- Turns the camera fork of a pipe crawler about its long axis, endlessly both ways, at up to 7 rpm.
- Runs on a Ø20 spindle with a 2 × 8 parallel key, between two 20 × 32 × 7 bearings. Datum: rear face of the front bearing. The other bearing starts 11.5 mm behind it, and the gear also has to keep the inner rings apart.
- Driven by a 17-tooth pinion of module 0.6, 25.5 mm off the spindle's axis. Its teeth stand 7 to 11 mm behind the datum.
- Room round the teeth: Ø43.4.
- Torque at the spindle: 0.5 N m, 1 N m peak.
- Sealed, dry housing. 300 a year.

The centre distance fixes the teeth: 2 × 25.5 / 0.6 = 85 in all, less 17, leaves 68. That is a 4:1 reduction and a 42 mm tip circle, which clears the room by 0.7 mm all round.

At 1 N m the teeth carry 49 N. On a 4 mm face that is roughly 50 MPa at the root, so free-cutting brass is strong enough, and it runs well against a steel pinion. The blank is turned and the teeth hobbed 0.06 mm thin. The pinion's are as much thinner, so the pair has 0.12 mm of backlash.

The hub doubles as the spacer. It runs 7 mm forward of the teeth and 0.5 mm behind, 11.5 mm in all. At Ø23.6 it touches only the inner rings.

That small diameter has a price: over the keyway the hub's wall is just 0.7 mm. The key pushes with only 100 N, and part of its length lies under the solid gear disc, so I accept it.

CAD program (build123d, mm):

```python
"""Roll gear. z points back, and z = 0 is the front of the teeth, 7 mm behind the brief's datum."""

import math
from build123d import *

HEAD_M = 0.6
PINION_Z = 17
WHEEL_Z = 68
IDLER_Z = 84
HEAD_GEAR_W = 4
ROLL_BEARINGS = (7, 25.5)
SWING_AF = 10


def level(z):
    return Plane.XY.offset(z)


def turned(*corners):
    """A solid of revolution about z from (radius, z) corners."""
    with BuildPart() as part:
        with BuildSketch(Plane.XZ):
            add(outline(*corners))
        revolve(axis=Axis.Z)
    return part.part


def pad(plane, sketch, amount, mode=Mode.ADD):
    extrude(plane * sketch, amount=amount, dir=plane.z_dir, mode=mode)


def rounded(width, height, corner, at=(0, 0)):
    with BuildSketch() as sketch:
        with Locations(at):
            if corner >= min(width, height) / 2:
                Circle(corner) if width == height else SlotOverall(width, height)
            else:
                RectangleRounded(width, height, corner) if corner else Rectangle(width, height)
    return sketch.sketch


def outline(*corners):
    """A polygon; a corner with a third number is rounded to that radius."""
    with BuildSketch() as sketch:
        Polygon(*[c[:2] for c in corners], align=None)
        for x, y, radius in (c for c in corners if len(c) == 3):
            fillet(sketch.vertices().sort_by_distance((x, y, 0))[0], radius)
    return sketch.sketch


def involute(a):
    return math.tan(a) - a


def flank(module, teeth, radius, backlash):
    """Half the angle that a 20 degree tooth takes up at a radius."""
    pitch, pressure = module * teeth / 2, math.radians(20)
    return math.pi / 2 / teeth - backlash / 2 / pitch + involute(pressure) - involute(math.acos(min(1, pitch * math.cos(pressure) / radius)))


def toothed(module, teeth, backlash):
    """The outline of a spur gear, with a tooth on +x."""
    root, tip = module * (teeth / 2 - 1.25), module * (teeth / 2 + 1)
    low = max(root, module * teeth / 2 * math.cos(math.radians(20)))
    edges, step = [], math.tau / teeth
    for k in range(teeth):
        on = lambda r, side, k=k: Vector(r, 0).rotate(Axis.Z, math.degrees(k * step + side * flank(module, teeth, r, backlash)))
        gap = Vector(root, 0).rotate(Axis.Z, math.degrees((k + 0.5) * step))
        edges += [Edge.make_line(on(root, -1), on(low, -1))] if low > root else []
        edges += [Edge.make_three_point_arc(on(low, -1), on((low + tip) / 2, -1), on(tip, -1)), Edge.make_three_point_arc(on(tip, -1), on(tip, 0), on(tip, 1)), Edge.make_three_point_arc(on(tip, 1), on((low + tip) / 2, 1), on(low, 1))]
        edges += [Edge.make_line(on(low, 1), on(root, 1))] if low > root else []
        edges += [Edge.make_three_point_arc(on(root, 1), gap, on(root, -1, k + 1))]
    return Face(Wire(edges))


def keyway_top(key, bore):
    return bore / 2 + 0.4 * key[0] + 0.3


def keyway(key, bore):
    """The way in a hub for a DIN 6885 key."""
    top = keyway_top(key, bore)
    return rounded(top, key[0] + 0.02, 0, (top / 2, 0))


HEAD_BACKLASH = 0.06
ROLL_KEY = (2, 8)


def head_gear_blank(teeth, bore, hub=0, start=0, end=0):
    r, tip = bore / 2, HEAD_M * (teeth / 2 + 1)
    hubs = [(tip, 0), (tip, HEAD_GEAR_W)]
    hubs = [(hub / 2, start), (hub / 2, 0)] * bool(start) + hubs + [(hub / 2, HEAD_GEAR_W), (hub / 2, HEAD_GEAR_W + end)] * bool(end)
    mouth = [(r, start + 0.5), (r + 0.5, start)] if bore > 12 else [(r, start)]
    return turned(*mouth, *hubs, (r, HEAD_GEAR_W + end))


ROLL_GEAR_Y = ROLL_BEARINGS[1] - 0.5 - HEAD_GEAR_W
HEAD_GEARS = {"roll": (WHEEL_Z, 20.02, 23.6, ROLL_BEARINGS[0] + 7 - ROLL_GEAR_Y, 0.5), "swing": (WHEEL_Z, SWING_AF - 0.2, 14.6, -0.5), "idler": (IDLER_Z, 4.03, 9, -0.4, 1), "pinion": (PINION_Z, 1.9)}
blank = head_gear_blank(*HEAD_GEARS["roll"])
module = HEAD_M
teeth = WHEEL_Z
backlash = HEAD_BACKLASH
cut = keyway(ROLL_KEY, 20)

with BuildPart() as part:
    box = blank.bounding_box()
    pad(level(box.min.Z), toothed(module, teeth, backlash), box.size.Z)
    add(blank, mode=Mode.INTERSECT)
    if cut:
        pad(level(box.min.Z), cut, box.size.Z, Mode.SUBTRACT)

result = part.part
```
